- Joins a 130 frame servo motor to a planetary gear housing and carries the input shaft's bearing. Heights run from the motor face, z = 0.
- Motor: 110 mm pilot, up to 6 mm high; four M8 screws on a 145 mm circle, on the diagonals.
- Gear housing: face at z = 78, 89.5 mm across; spigot 76 x 5 with a 72 x 1.5 O-ring under it, round the rear bearing's 72 mm cup, which ends at z = 72.2; eight M4 threads on 82.5 mm, the first at 0°.
- Input bearing 62 x 12 from z = 42.5, then a circlip and a 62 x 7 lip seal.
- The shaft enters from the gear side with a 57 mm collar on it. Its clamp screw, at z = 30 and x = -20.5 with its head towards -Y, needs a 6 mm key from that side.
- The carrier's end, up to 66 mm across, turns from z = 65.5.
- 36 N m peak reaction; 0 to 90 °C; dust and splashing.
- Within 145 mm square; light; 5,000 a year.

5,000 a year pay for a die, and the part must be light, so I cast it in A380 and machine only fits, faces and holes. A 130 mm square with 12 mm cut corners takes the motor's bosses inside the 145 mm limit. Outer walls are about 4.5 mm thick with 1.5° of draft. Pockets round the bosses, and between eight ribs in the neck, keep the metal even.

The ribs carry long M4 screws, put in from the motor side. A 58 mm hole lets the collar through and leaves a shoulder for the bearing. Bearing and seal share one bore, turned in the same chucking as the register and joint face, so the shaft stays true to the gears.

At 90 °C the seat opens by about 0.04 mm, so it has a groove for an O-ring that stops the outer ring creeping. A 12 mm key hole lies in line with the clamp screw, spot-faced for a plug.

The part in CadQuery (millimetres):

```python
"""Motor adapter."""

import math
import cadquery as cq

REAR_BEARING = (50, 72, 15)
INPUT_BEARING = (40, 62, 12)
GROOVE_W = 2
GROOVE_H = 1.15
BORE_CLIP = (65, 2.15, 2, -5.5, -7.3)  # circlip DIN 472 62: groove diameter, groove width, thickness, back, lug; the last two are negative as they count inward
PITCH = {4: 0.7, 5: 0.8, 6: 1, 8: 1.25}
CLEARANCE = {4: 4.5, 5: 5.5, 8: 8.4}
SNUG = 0.015
EDGE, LEAD_IN, CORNER_R, TAP_MOUTH = 0.3, 0.5, 0.5, 0.2
BLOCK_W, BLOCK_H, BLOCK_CORNER, BLOCK_CORNER_R, CAST_R = 130, 45.5, 12, 4, 1.5
BLOCK_BEVEL, BEVEL_R = 1.2, 0.8
DRAFT = 1.5
CORE_DRAFT, CAST_STOCK, WALL = 1, 0.5, 4.5
NECK_FOOT_D, NECK_D, NECK_Z, NECK_STEP = 95, 94, 64, 2
BARREL_D, ADAPTER_H = 89.5, 78
PLUG_X, PLUG_SEAT_Y, PLUG_Z = -20.5, -64.2, 30  # in line with the clamp screw
PLUG_HOLE_D = 12
PAD_W, PAD_PROUD, PAD_DRAFT, PAD_BLEND_W, PAD_BLEND_H = 17, 0.2, 1, 4, 0.8
MOTOR_PILOT_D, MOTOR_PILOT_H = 110, 7  # 130 frame servo flange
MOTOR_PCD, MOTOR_THREAD, MOTOR_THREAD_L, MOTOR_DRILL_L = 145, 8, 16, 21  # 130 frame servo flange
MOTOR_BOSS_D, MOTOR_CORE_D, MOTOR_CORE_L, BAY_W, RIB = 14, 6.6, 38.5, 56, 4
DECK_Z = BLOCK_H - WALL
BOSS_D, BOSS_Z, BOSS_HOLE_D = 69, 40, 58  # round the input bearing; the clamp collar passes its shoulder
NECK_POCKET_D, NECK_POCKET_Z, JOINT_RIB = 85, 60.5, 7
INPUT_BEARING_Z = 42.5
INPUT_SEAT_D = INPUT_BEARING[1] + SNUG
SEAT_GROOVE_Z = INPUT_BEARING_Z + (INPUT_BEARING[2] - GROOVE_W) / 2
BORE_CLIP_Z = INPUT_BEARING_Z + INPUT_BEARING[2]
WELL_D, WELL_Z = 71, 64  # room for the rear bearing's cage and the carrier plate
REGISTER_D, SPIGOT_H = REAR_BEARING[1] + 2 * GROOVE_W, 5  # H6; the O-ring lies round the rear cup, under the housing's spigot
REGISTER_Z = ADAPTER_H - SPIGOT_H - GROOVE_H
JOINT_PCD = 82.5
JOINT_SCREWS = 8
JOINT_THREAD = 4
JOINT_SEAT_Z = DECK_Z + 0.5
JOINT_SEAT_D = 8
PLUG_HEAD_D = 20
ADAPTER_PILOT = [(MOTOR_PILOT_D, 0, "C", LEAD_IN), (MOTOR_PILOT_D, MOTOR_PILOT_H, "R", CORNER_R), (MOTOR_PILOT_D - 4, MOTOR_PILOT_H)]
ADAPTER_BORE = [
    (BOSS_HOLE_D, BOSS_Z), (BOSS_HOLE_D, INPUT_BEARING_Z), (INPUT_SEAT_D, INPUT_BEARING_Z, "R", CORNER_R),
    (INPUT_SEAT_D, WELL_Z - LEAD_IN), (INPUT_SEAT_D + 2 * LEAD_IN, WELL_Z)]
ADAPTER_REGISTER = [(WELL_D - 2, REGISTER_Z), (REGISTER_D, REGISTER_Z, "R", CORNER_R), (REGISTER_D, ADAPTER_H, "C", LEAD_IN)]
ADAPTER_RIM = [(BARREL_D + 1, ADAPTER_H - EDGE - 0.5), (BARREL_D - 2 * EDGE, ADAPTER_H)]


def half_section(corners):
    """The closed outline of a turned body, right of its axis."""
    outline = cq.Wire.makePolygon([cq.Vector(c[0] / 2, c[1], 0) for c in corners], close=True)
    section = cq.Sketch().face(outline)
    for d, z, kind, size in (c for c in corners if len(c) == 4):
        corner = section.reset().vertices(cq.selectors.NearestToPointSelector((d / 2, z, 0)))
        section = corner.chamfer(size) if kind == "C" else corner.fillet(size)
    return cq.Workplane("XZ").placeSketch(section.reset())


def solid_section(outside):
    return half_section([(0, outside[0][1]), *outside, (0, outside[-1][1])])


def drilled(d, depth, thread=None, thread_l=0, mouth=EDGE):
    """A blind hole down from z = 0, with the drill's 140 degree point; a thread stands at its major diameter."""
    top = thread or d
    steps = [(thread, -thread_l), (d, -thread_l)] if thread else []
    return half_section([
        (0, 0), (top + 2 * mouth, 0), (top, -mouth), *steps, (d, -depth),
        (0, -depth - d / 2 * math.tan(math.radians(20)))]).revolve()


def tap_drill(thread):
    return round(thread - PITCH[thread] + 0.01, 1)


def tapped(thread, thread_l, drill_l):
    return drilled(tap_drill(thread), drill_l, thread, thread_l, TAP_MOUTH)


def drafted(d, height, draft=DRAFT):
    """What is left of a diameter after that height of draft."""
    return d - 2 * height * math.tan(math.radians(draft))


def adapter_casting():
    """The die casting, with stock on the faces that are machined."""
    foot, stock = (0, 0, -CAST_STOCK), 2 * CAST_STOCK
    room_w, room_h = BLOCK_W - 2 * WALL, DECK_Z + CAST_STOCK
    seat_z, floor_z, top_z = INPUT_BEARING_Z + CAST_STOCK, REGISTER_Z + CAST_STOCK, ADAPTER_H + CAST_STOCK

    block = (
        cq.Sketch()
        .rect(BLOCK_W, BLOCK_W)
        .vertices().chamfer(BLOCK_CORNER).reset()
        .vertices().fillet(BLOCK_CORNER_R).reset()
    )
    casting = (
        cq.Workplane("XY", origin=foot)
        .placeSketch(block)
        .extrude(BLOCK_H + CAST_STOCK, taper=DRAFT)
        .faces(">Z").edges().chamfer(BLOCK_BEVEL)
        .edges().filter(lambda e: e.BoundingBox().zlen < 0.01 and e.Center().z > 0)
        .fillet(BEVEL_R)
    )

    # pad under the plug
    lean_angle = math.radians(PAD_DRAFT)
    pad = cq.Workplane(cq.Plane(
        origin=(PLUG_X, -BLOCK_W / 2 - PAD_PROUD, 0), xDir=(1, 0, 0),
        normal=(0, -math.cos(lean_angle), math.sin(lean_angle))))
    lean = PLUG_Z * math.tan(lean_angle)
    for depth, spread in ((0, 0), (PAD_BLEND_H, PAD_BLEND_W)):
        half = PAD_W / 2 + spread
        pad = (
            pad.workplane(offset=-depth)
            .moveTo(-half, PLUG_Z)
            .lineTo(-half - lean, -2 * stock)
            .lineTo(half + lean, -2 * stock)
            .lineTo(half, PLUG_Z)
            .threePointArc((0, PLUG_Z + half), (-half, PLUG_Z))
            .close()
        )
    below_foot = cq.Workplane("XY", origin=foot).rect(2 * BLOCK_W, 2 * BLOCK_W).extrude(-BLOCK_H)
    casting = casting.union(pad.loft().cut(below_foot))

    # neck
    casting = casting.union(half_section([
        (0, DECK_Z), (NECK_FOOT_D + 8, DECK_Z), (NECK_FOOT_D + 8, BLOCK_H), (NECK_FOOT_D, BLOCK_H, "R", CAST_R), (NECK_D, NECK_Z, "R", 1),
        (NECK_D - 2 * NECK_STEP, NECK_Z + NECK_STEP, "R", 1), (BARREL_D, top_z), (0, top_z)]).revolve())

    # room for the clamp, with four bays between the arcs that centre the motor
    room = (
        cq.Sketch()
        .circle(MOTOR_PILOT_D / 2 - CAST_STOCK)
        .rect(room_w, BAY_W)
        .rect(BAY_W, room_w)
        .clean()
        .vertices().fillet(3).reset()
    )
    casting = casting.cut(
        cq.Workplane("XY", origin=foot)
        .placeSketch(room)
        .extrude(room_h, taper=DRAFT)
        .faces(">Z").edges().fillet(CAST_R)
    )

    # pockets round the motor's screw bosses
    pockets = (
        cq.Sketch()
        .rect(room_w, room_w)
        .rect(BLOCK_W, BAY_W + 2 * RIB, mode="s")
        .rect(BAY_W + 2 * RIB, BLOCK_W, mode="s")
        .circle(MOTOR_PILOT_D / 2 - CAST_STOCK + RIB, mode="s")
        .parray(MOTOR_PCD / 2 + MOTOR_BOSS_D, 45, 360, 4)
        .slot(2 * MOTOR_BOSS_D, MOTOR_BOSS_D, mode="s")
        .reset()
        .vertices()
        .filter(lambda v: min(abs(v.X), abs(v.Y)) < BAY_W / 2 + RIB + 0.1 or max(abs(v.X), abs(v.Y)) > room_w / 2 - 0.1)
        .fillet(CAST_R)
        .reset()
    )
    casting = casting.cut(
        cq.Workplane("XY", origin=foot)
        .placeSketch(pockets)
        .extrude(room_h, taper=CORE_DRAFT)
        .faces(">Z").edges().fillet(0.6)
    )
    motor_core = cq.Solid.makeCone(MOTOR_CORE_D / 2, drafted(MOTOR_CORE_D, MOTOR_CORE_L, CORE_DRAFT) / 2, MOTOR_CORE_L)
    casting = casting.cut(
        cq.Workplane("XY", origin=foot)
        .polarArray(MOTOR_PCD / 2, 45, 360, 4)
        .eachpoint(lambda loc: motor_core.moved(loc), True)
    )

    # bearing boss, its cored bore, and pockets between the screw ribs
    boss = cq.Solid.makeCone(BOSS_D / 2 - 0.5, BOSS_D / 2 - 0.3, DECK_Z - BOSS_Z, cq.Vector(0, 0, BOSS_Z))
    casting = casting.union(cq.Workplane(obj=boss))
    bearing_d, register_d = INPUT_BEARING[1] - stock + 0.2, REGISTER_D - stock + 0.2
    casting = casting.cut(solid_section([
        (BOSS_HOLE_D - stock, BOSS_Z), (BOSS_HOLE_D - stock - 0.3, seat_z), (drafted(bearing_d, WELL_Z - seat_z), seat_z, "R", 0.8), (bearing_d, WELL_Z),
        (drafted(WELL_D, 2 * (floor_z - WELL_Z)), WELL_Z, "R", CAST_R), (WELL_D, floor_z), (drafted(register_d, 2 * (top_z - floor_z)), floor_z, "R", 0.8),
        (register_d, top_z)]).revolve())
    kidneys = (
        cq.Sketch()
        .circle(NECK_POCKET_D / 2)
        .circle(BOSS_D / 2, mode="s")
        .parray(JOINT_PCD / 2, 0, 360, JOINT_SCREWS)
        .rect(NECK_D - BOSS_D, JOINT_RIB, mode="s")
        .reset()
        .vertices().fillet(2).reset()
    )
    return casting.cut(
        cq.Workplane("XY", origin=(0, 0, DECK_Z))
        .placeSketch(kidneys)
        .extrude(NECK_POCKET_Z - DECK_Z, taper=DRAFT)
        .faces(">Z").edges().fillet(1)
    )


def make_motor_adapter():
    adapter = adapter_casting()

    # motor face with its pilot recess
    adapter = adapter.cut(half_section([(0, -1), (2 * BLOCK_W, -1), (2 * BLOCK_W, 0), *ADAPTER_PILOT, (0, MOTOR_PILOT_H)]).revolve())

    # joint face and register; one bore for bearing and seal, with the grooves of O-ring and circlip
    adapter = adapter.cut(half_section([
        (0, REGISTER_Z), *ADAPTER_REGISTER, *ADAPTER_RIM[::-1], (BARREL_D + 1, ADAPTER_H + 1), (0, ADAPTER_H + 1)]).revolve())
    adapter = adapter.cut(solid_section(ADAPTER_BORE).revolve())
    adapter = adapter.cut(
        cq.Workplane("XY", origin=(0, 0, SEAT_GROOVE_Z)).circle(INPUT_BEARING[1] / 2 + GROOVE_H).extrude(GROOVE_W))
    adapter = adapter.cut(
        cq.Workplane("XY", origin=(0, 0, BORE_CLIP_Z)).circle(BORE_CLIP[0] / 2).extrude(BORE_CLIP[1]))

    deck = cq.Workplane(cq.Plane(origin=(0, 0, DECK_Z), xDir=(1, 0, 0), normal=(0, 0, -1)))
    adapter = (
        adapter.copyWorkplane(deck)
        .polarArray(JOINT_PCD / 2, 0, 360, JOINT_SCREWS)
        .cboreHole(CLEARANCE[JOINT_THREAD], JOINT_SEAT_D, JOINT_SEAT_Z - DECK_Z, ADAPTER_H - DECK_Z)
    )

    motor_face = cq.Workplane(cq.Plane(origin=(0, 0, 0), xDir=(1, 0, 0), normal=(0, 0, -1)))
    motor_hole = tapped(MOTOR_THREAD, MOTOR_THREAD_L, MOTOR_DRILL_L).val()
    adapter = adapter.cut(
        motor_face
        .polarArray(MOTOR_PCD / 2, 45, 360, 4)
        .eachpoint(lambda loc: motor_hole.moved(loc), True)
    )

    # key hole for the clamp screw, spot faced for the plug
    plug_seat = cq.Workplane("XZ", origin=(0, PLUG_SEAT_Y, 0))
    adapter = adapter.cut(plug_seat.pushPoints([(PLUG_X, PLUG_Z)]).circle(PLUG_HEAD_D / 2).extrude(1))
    return (
        adapter.copyWorkplane(cq.Workplane("XZ", origin=(0, PLUG_SEAT_Y, 0)))
        .pushPoints([(PLUG_X, PLUG_Z)])
        .cskHole(PLUG_HOLE_D, PLUG_HOLE_D + 2 * LEAD_IN, 90, 2 * WALL)
    )


result = make_motor_adapter()
```
